I need the brace that holds up a toy helicopter's tail boom, one each side, 40,000 a year.

Datum is the centre of its lower joint. There it snaps onto a split pin standing on a flat face: shank 3.96 mm, sprung head 4.6 that closes to 4.0, barb starting 2.45 above the face. The upper joint is 75 mm away, where a peg clamps it to the boom. The peg's key bit is 6.1 long and 2.9 wide; it passes through and locks with a quarter turn. Its round head, 6.2 across, must sink in 0.9. Either face may be outward. Children reuse the piece elsewhere, so it should offer the same joint every 15 mm.

Picking the toy up by its tail pulls each brace with 2 N. Keep it under 10 mm wide so that it clears the neighbouring pegs.

Six identical holes, 15 mm apart, let either end take the pin or the peg. Each is 4.0 mm with two key slots 3.1 wide for the peg's bit. Recesses 6.4 wide and 0.9 deep on both faces take the head whichever way round the strut lies.

The bar is 2.8 thick, so 1.0 mm is left between the recesses. On a flat face that land lies from 0.9 to 1.9 mm up, below the pin's barb. At 8 mm width, 0.8 mm remains beside each recess. The weakest section is about 6.6 mm², so 2 N gives 0.3 MPa.

It is PA6, since the land meets a sprung pin again and again. Everything opens to one face or the other, so a plain two-plate injection mould makes it. Shallow pockets between the holes thin the bar to 1.6 mm there.

The model, in CadQuery:

```python
"""Strut 75."""

import cadquery as cq

GRID = 15
HALF = GRID / 2
AXLE = 4  # the system's axle: grooves and holes have this size
STRUT_W, STRUT_T, STRUT_EDGE = 8, 2.8, 0.6
SINK_D, SINK = 6.4, 0.9  # counterbore on both sides of each hole
KEY_W = 3.1
POCKET, POCKET_BEVEL = (6.8, 4.6, 0.6), 15


def keyhole(length, d=AXLE):
    """An axle hole with two key slots along x."""
    slots = cq.Workplane("XY").rect(length, KEY_W).extrude(STRUT_T)
    slots = slots.intersect(cq.Workplane("XY").circle(length / 2).extrude(STRUT_T))
    return slots.union(cq.Workplane("XY").circle(d / 2).extrude(STRUT_T))


BRACE_L = 5 * GRID
length = BRACE_L

holes = [(x, 0) for x in range(0, length + 1, GRID)]
bar = (
    cq.Workplane("XY", origin=(length / 2, 0, 0))
    .slot2D(length + STRUT_W, STRUT_W)
    .extrude(STRUT_T)
    .faces("|Z")
    .edges()
    .fillet(STRUT_EDGE)
)

# counterbores and pockets, the same on both faces
recesses = (
    cq.Workplane("XY")
    .pushPoints(holes)
    .circle(SINK_D / 2)
    .extrude(SINK)
    .pushPoints([(x + HALF, 0) for x, _ in holes[:-1]])
    .rect(*POCKET[:2])
    .extrude(POCKET[2], taper=POCKET_BEVEL)
)
bar = bar.cut(recesses).cut(recesses.mirror("XY", (0, 0, STRUT_T / 2)))

key = keyhole(SINK_D).val()
bar = bar.cut(
    cq.Workplane("XY").pushPoints(holes).eachpoint(lambda loc: key.moved(loc))
)

result = bar
```
